- Last pinion of the gear trains in a robot's forearm and wrist. One design serves both.
- It drives an output gear of module 1.25, 14 mm wide: 75 teeth at 58.125 mm centres, or 59 teeth at 48.125 mm.
- It is driven by a wheel 7 mm wide with a 19 mm bore and a 3 × 6 mm key, pressed on beside the teeth.
- It turns on two needle cages 9 × 12 × 10 with a 1.5 mm spacer between them, on a fixed axle.
- Room between the thrust faces: 22 mm.
- Peak torque 24 N·m, reversing, in grease.
- Backlash is set to 0.01 mm at the tightest tooth, so run-out matters.
- Two per robot: 6,000 a year.

Both centre distances give 18 teeth. At 24 N·m the tooth force is 24 / 0.01125 = 2.1 kN, which calls for case-hardened teeth; 16MnCr5 also gives a hard bore for the needles to run on.

The piece is a hollow pinion 21.8 mm long with a 12 mm bore, so it needs no bearing rings. The teeth are 14.8 mm wide, for the output gear's 14 mm. Beside them is a 7 mm seat for the wheel, 0.012 mm oversize. The seat's 19 mm lies just under the teeth's root of 19.4 mm, so the hob runs out over it and the tooth ends form the wheel's shoulder. Under the key slot 1.7 mm of wall remains.

The bore is honed and the flanks are ground from it while the pinion is still bare. The wheel is 77.6 mm across and sits against the tooth ends, so once it is on, a grinding wheel has no room to run out. Pressing the wheel on closes the bore by about 0.008 mm. The bore is therefore honed again afterwards, along the same axis, and the teeth's run-out is checked from it. That ties teeth and bearing to one axis, as the fine backlash needs.

The part in FreeCAD (millimetres):

```python
"""Third pinion."""

import math

import FreeCAD as App
import Part
from FreeCAD import Vector

UP = Vector(0, 0, 1)


class Gear:
    def __init__(self, module, teeth, width, thinned):  # thinned: its share of the mesh's backlash
        self.module, self.teeth, self.width, self.thinned = module, teeth, width, thinned


def tip(gear):
    return gear.module * (gear.teeth + 2) / 2


KEY_DEPTH = {2: (1.2, 1), 3: (1.8, 1.4), 5: (3, 2.3)}  # DIN 6885: in the shaft, in the hub
LIGHT_PRESS = 0.012  # oversize of the pinion's seat, on the diameter, for the pressed-on wheel
SET_BACKLASH = 0.01
FIRST_WHEEL, SECOND_PINION = Gear(0.6, 111, 7, SET_BACKLASH / 2), Gear(0.8, 24, 14.8, SET_BACKLASH / 2)
SECOND_WHEEL, THIRD_PINION = Gear(0.8, 95, 7, SET_BACKLASH / 2), Gear(1.25, 18, 14.8, SET_BACKLASH / 2)
CLUSTER_L = FIRST_WHEEL.width + SECOND_PINION.width
NEEDLES_OUTER = 12


def cluster_profile(pinion, seat):
    """A hollow pinion, with a seat for its wheel beside the teeth. The wheel closes the bore by about 0.008, which is then honed out."""
    step = CLUSTER_L - pinion.width
    return [(NEEDLES_OUTER, 0, 0.3), (seat + LIGHT_PRESS, 0, 0.3), (seat + LIGHT_PRESS, step), (2 * tip(pinion), step), (2 * tip(pinion), CLUSTER_L), (NEEDLES_OUTER, CLUSTER_L, 0.3)]


SECOND_KEY = (19, 3, 6, SECOND_WHEEL.width / 2)
THIRD_PINION_BLANK = cluster_profile(THIRD_PINION, SECOND_KEY[0])


def chamfered(profile):
    """Corners (diameter, height) of a turned profile, as points on the YZ plane; a third number chamfers that corner."""
    points = []
    for before, here, after in zip(profile[-1:] + profile, profile, profile[1:] + profile[:1]):
        corner = Vector(0, here[0] / 2, here[1])
        if len(here) > 2:
            for p in (before, after):
                along = Vector(0, p[0] / 2, p[1]) - corner
                points.append(corner + along * (here[2] / along.Length))
        else:
            points.append(corner)
    return points


def turned(profile):
    """Revolves a profile about z, with its seam on +y, between two teeth."""
    points = chamfered(profile)
    return Part.Face(Part.makePolygon(points + points[:1])).revolve(Vector(0, 0, 0), UP, 360)


def toothed(gear, profile):
    """A turned blank round z with involute teeth of 20 degrees, one of them on +x."""
    pitch, over = gear.module * gear.teeth / 2, tip(gear) + 0.1
    base, root = pitch * math.cos(math.radians(20)), pitch - 1.25 * gear.module
    foot, low, high = max(base, root), min(p[1] for p in profile) - 1, max(p[1] for p in profile) + 1

    def roll(r):
        return math.tan(math.acos(base / r)) - math.acos(base / r)

    def flank(r, tooth, hand):
        half = (math.pi / 2 - gear.thinned / gear.module) / gear.teeth + roll(pitch) - roll(max(r, base))
        angle = 2 * math.pi * tooth / gear.teeth + hand * half
        return Vector(r * math.cos(angle), r * math.sin(angle), low)

    def involute(tooth, hand):
        curve = Part.BSplineCurve()
        curve.interpolate([flank(foot + (over - foot) * (n / 5) ** 1.5, tooth, hand) for n in range(6)])
        return curve.toShape()

    edges = []
    for k in range(gear.teeth):
        if foot > root:
            edges.append(Part.makeLine(flank(root, k, -1), flank(foot, k, -1)))
        edges.append(involute(k, -1))
        edges.append(Part.makeLine(flank(over, k, -1), flank(over, k, 1)))
        edges.append(involute(k, 1))
        if foot > root:
            edges.append(Part.makeLine(flank(foot, k, 1), flank(root, k, 1)))
        edges.append(Part.makeLine(flank(root, k, 1), flank(root, k + 1, -1)))
    teeth = Part.Face(Part.Wire(edges)).extrude(UP * (high - low))
    return turned(profile).common(teeth)


def key_seat(shaft, key, length, middle):
    """The seat of a parallel key, on the +x side of a shaft along z."""
    floor, r = shaft / 2 - KEY_DEPTH[key][0], key / 2
    bottom, top = middle - length / 2 + r, middle + length / 2 - r
    slot = Part.Wire([
        Part.makeLine(Vector(floor, -r, bottom), Vector(floor, -r, top)),
        Part.Arc(Vector(floor, -r, top), Vector(floor, 0, top + r), Vector(floor, r, top)).toShape(),
        Part.makeLine(Vector(floor, r, top), Vector(floor, r, bottom)),
        Part.Arc(Vector(floor, r, bottom), Vector(floor, 0, bottom - r), Vector(floor, -r, bottom)).toShape(),
    ])
    return Part.Face(slot).extrude(Vector(key, 0, 0))


gear = THIRD_PINION
profile = THIRD_PINION_BLANK
key = SECOND_KEY

pinion = toothed(gear, profile).cut(key_seat(*key))

result = pinion
Part.show(result)
```
